This slide draws cassette trays along a collector by a hinged pawl, over 363 mm at up to 50 mm/s, in plastic dust and without lubrication; 300 are needed a year. Take the tray's centreline as y = 0, the slide's middle as x = 0 and the guide rods' axes as z = 0: the ground 8 mm rods lie at y = −25 and +9, the pawl is 3 mm thick on a 3 x 24 mm pin at x = 0, z = 7 and needs a floor 4.5 mm below that pin, and a belt clamp has M3 screws at x = −16, y = 20 and 34, with the belt's back at z = −0.4. A sensor flag sits on top at z = 10.5, held at x = ±6, y = −13; rubber sleeves on the front rod stop the slide at x = ±25. The belt pulls 15 N, 50 at most, and there is free height from z = −9.5, the top of a foot's nut under the slide's way, to +15.

Acetal runs dry on ground steel, so the slide can be its own bearing: two bores of 8.15 mm, reamed in a jig, replace four bushes. At this number it is milled from a block.

The body is 50 mm long, 49 wide and 19 high. Its length keeps it from jamming: the belt pulls 52 mm beside the front rod, the farther of the two, and with friction of 0.2 a slide longer than 2 × 0.2 × 52 = 21 mm still runs. The belt lies almost level with the rods, so it hardly tips the slide.

A slot 3.4 mm wide leaves the pawl 0.2 mm a side, and its floor stops the pawl in both positions. The pin is pressed into a blind 2.95 mm bore from the rear. An arm 18 mm wide reaches back under the belt. It has brass inserts for the clamp, whose screws must hold tight; the lightly loaded flag screws go into the acetal.

The model, in OpenSCAD:

```openscad
/*
Carrier.

The solid's origin lies on its underside, 8.5 mm below the rods' axes. The numbers below are the product's coordinates, with the tray's centreline at y = 91 and the rods' axes at z = 31.5.
*/

$fn = 96;
eps = 0.01;

pulley_r = 6.11;
belt_t = 0.8;
belt_back = pulley_r + belt_t;
clamp_holes = 14;
lane_y = 91;
rod_d = 8;
rod_ys = [66, 100];
rod_z = 31.5;
collector_axis_z = 38;
collector_belt_y = 118;
carrier_l = 50;
carrier_z = 23;
carrier_top = 42;
carrier_clamp_x = -16;
flag_screws = [[-6, 78], [6, 78]];
pawl_z = 38.5;
tooth_t = 3;

pawl_sole = 4.5;
pawl_pin = [3, 24];
carrier_inserts = [for (side = [-1, 1]) [carrier_clamp_x, collector_belt_y + side * clamp_holes / 2]];

arm = [carrier_clamp_x - 9, carrier_clamp_x + 9];
front = rod_ys[0] - 7.5;
back = rod_ys[1] + 7.5;
corner_r = 2;
arm_fillet = 4.5;

module rounded_rect(xs, ys, r) {
    translate([xs[0] + r, ys[0] + r])
        offset(r = r)
            square([xs[1] - xs[0] - 2 * r, ys[1] - ys[0] - 2 * r]);
}

module arm_outline() {
    // The arm's inner end lies within the body.
    rounded_rect(arm, [back - 10, collector_belt_y + 11], corner_r);
    difference() {
        translate([arm[1] - 3, back - 3])
            square([3 + arm_fillet, 3 + arm_fillet]);
        translate([arm[1] + arm_fillet, back + arm_fillet])
            circle(r = arm_fillet);
    }
}

// Vertical holes through the whole height.
module holes(d, points) {
    for (p = points)
        translate([p[0], p[1], carrier_z - eps])
            cylinder(d = d, h = carrier_top - carrier_z + 2 * eps);
}

// A blind hole that ends in the drill's point.
module drilled(d, depth) {
    rotate_extrude()
        polygon([[0, -eps], [d / 2, -eps], [d / 2, depth], [0, depth + 0.3 * d]]);
}

module carrier() {
    difference() {
        union() {
            translate([0, 0, carrier_z]) {
                linear_extrude(carrier_top - carrier_z)
                    rounded_rect([-carrier_l / 2, carrier_l / 2], [front, back], corner_r);
                linear_extrude(collector_axis_z - belt_back - carrier_z)
                    arm_outline();
            }
        }

        for (y = rod_ys)
            translate([-carrier_l / 2 - eps, y, rod_z])
                rotate([0, 90, 0])
                    cylinder(d = rod_d + 0.15, h = carrier_l + 2 * eps);

        translate([-carrier_l / 2 - eps, lane_y - (tooth_t + 0.4) / 2, pawl_z - pawl_sole])
            cube([carrier_l + 2 * eps, tooth_t + 0.4, carrier_top - pawl_z + pawl_sole + eps]);

        translate([0, back, pawl_z])
            rotate([90, 0, 0])
                drilled(pawl_pin[0] - 0.05, pawl_pin[1] + 0.5);

        holes(3, flag_screws);
        holes(4, carrier_inserts);
    }
}

translate([0, -lane_y, -carrier_z])
    carrier();
```
